Oil passes through this plate between seven gear chambers and the disc valve of a hydraulic auger motor. It fills the 15 mm between stator and valve housing. Radii and heights are from the motor's axis.

- Front: stator cavity, radius 32.1; seven 12.7 mm rollers on a 66.4 mm circle, one at the bottom. A steel star slides here; its hole sweeps to radius 17.3.
- Rear: a 64 mm steel disc turns inside a port gallery. Its twelve round-ended windows, alternately for each port, are 5.8 mm wide, at radius 19.6 to 28.4.
- Centre: a link with 29 mm heads, up to 2.5 mm off centre.
- Four M10 screws at 45° on a 104 mm circle; an 82.5 x 2 O-ring behind.
- Case oil: from a stator hole 38.4 up, past two 4.76 mm check balls, to housing channels starting 6.5 mm either side, 36.3 up.

Pressure reaches 230 bar, oil 80 °C. Yearly need: 8,000.

The two ports must never meet through a slot. The disc's windows are 30° apart, so seven slots of the same 5.8 mm width and radii are overlapped by about 0.07 mm a side at their inner ends. Slots 6 mm wide would join the ports.

At the gear face each slot opens into a mouth 12.8 mm long, midway between two rollers and about 1.7 mm clear of them. It reaches the cavity wall, and is only 10 mm deep: cut right through, it would join neighbouring windows of the disc, and so the ports.

The bore is 29 + 2 x 2.5 = 34 mm, so the plate slides over the link's head. The slots still keep 2.3 mm of land to the star's hole.

Case oil follows a shallow duct to two 3 mm holes, whose rear edges seat the balls. Supply pressure shuts one; the other lifts.

The plate is sand cast in GJS-600. Star and disc slide on it, so both faces are induction-hardened and ground, and the valve face is lapped.

The model, in CadQuery:

```python
"""Channel plate."""

from math import asin, cos, radians, sin, sqrt, tan
import cadquery as cq

CHANNEL_T = 15
REAR_HALF = 50
SIDE_R = 260
CORNER_R = 15
DRAFT = 1
TIE_CIRCLE = 104
TIE_HOLE = 10.2
GLAND_DEPTH = 1.5
GLAND_W = 2.6
BODY_GROOVE_D = 85
ROLLERS = 7
SLOT_W, SLOT_R, SLOT_L, CHANNEL_BORE = 5.8, 24, 3, 34
MOUTH_R, MOUTH_L, MOUTH_DEPTH = 29.2, 7, 10
BALL_X = 5.5
BALL_Y = 36.3
BALL_HOLE = 5.2
BALL_DEPTH = 4.5
BALL_SEAT_D = 3
DUCT_W = 2.6
DUCT_DEPTH = 2


def point_length(d, angle=140):
    return d / 2 / tan(radians(angle / 2))


def drilled(d, depth, angle=140):
    """A blind hole down from z = 0 that ends in the drill's point."""
    return (
        cq.Workplane("XZ")
        .polyline([(0, 0), (d / 2, 0), (d / 2, -depth), (0, -depth - point_length(d, angle))])
        .close()
        .revolve(360, (0, 0, 0), (0, 1, 0))
    )


def body_groove(z):
    return (
        cq.Workplane("XY", origin=(0, 0, z))
        .circle((BODY_GROOVE_D + GLAND_W) / 2)
        .circle((BODY_GROOVE_D - GLAND_W) / 2)
        .extrude(-GLAND_DEPTH)
    )


def body_outline(half, z):
    """A square with bulging sides and round corners."""
    side_x = SIDE_R - half
    reach = SIDE_R - CORNER_R
    corner = (sqrt(2 * reach**2 - side_x**2) - side_x) / 2  # x and y of the corner's centre
    angle = asin(corner / reach)
    u, v = SIDE_R * cos(angle) - side_x, SIDE_R * sin(angle)  # where side and corner meet
    m = corner + CORNER_R / sqrt(2)
    return (
        cq.Workplane("XY", origin=(0, 0, z))
        .moveTo(u, -v)
        .threePointArc((half, 0), (u, v))
        .threePointArc((m, m), (v, u))
        .threePointArc((0, half), (-v, u))
        .threePointArc((-m, m), (-u, v))
        .threePointArc((-half, 0), (-u, -v))
        .threePointArc((-m, -m), (-v, -u))
        .threePointArc((0, -half), (v, -u))
        .threePointArc((m, -m), (u, -v))
        .close()
    )


slots = (
    cq.Workplane("XY")
    .polarArray(SLOT_R, 90, 360, ROLLERS)
    .slot2D(SLOT_L + SLOT_W, SLOT_W)
    .extrude(CHANNEL_T)
)
mouths = (
    cq.Workplane("XY")
    .polarArray(MOUTH_R, 90, 360, ROLLERS)
    .slot2D(MOUTH_L + SLOT_W, SLOT_W, 90)
    .extrude(MOUTH_DEPTH)
)
duct = (
    cq.Workplane("XY")
    .center(0, BALL_Y)
    .slot2D(2 * BALL_X + DUCT_W, DUCT_W)
    .extrude(DUCT_DEPTH)
)
ball_hole = drilled(BALL_HOLE, BALL_DEPTH, 118)

result = (
    body_outline(REAR_HALF, CHANNEL_T)
    .extrude(-CHANNEL_T, taper=DRAFT)
    .faces(">Z")
    .workplane(origin=(0, 0, CHANNEL_T))
    .hole(CHANNEL_BORE)
    .cut(body_groove(CHANNEL_T))
    .polarArray(TIE_CIRCLE / 2, 45, 360, 4)
    .hole(TIE_HOLE)
    .cut(slots)
    .cut(mouths)
    .cut(duct)
    .cut(ball_hole.translate((-BALL_X, BALL_Y, CHANNEL_T)))
    .cut(ball_hole.translate((BALL_X, BALL_Y, CHANNEL_T)))
    .pushPoints([(-BALL_X, BALL_Y), (BALL_X, BALL_Y)])
    .hole(BALL_SEAT_D)
)
```
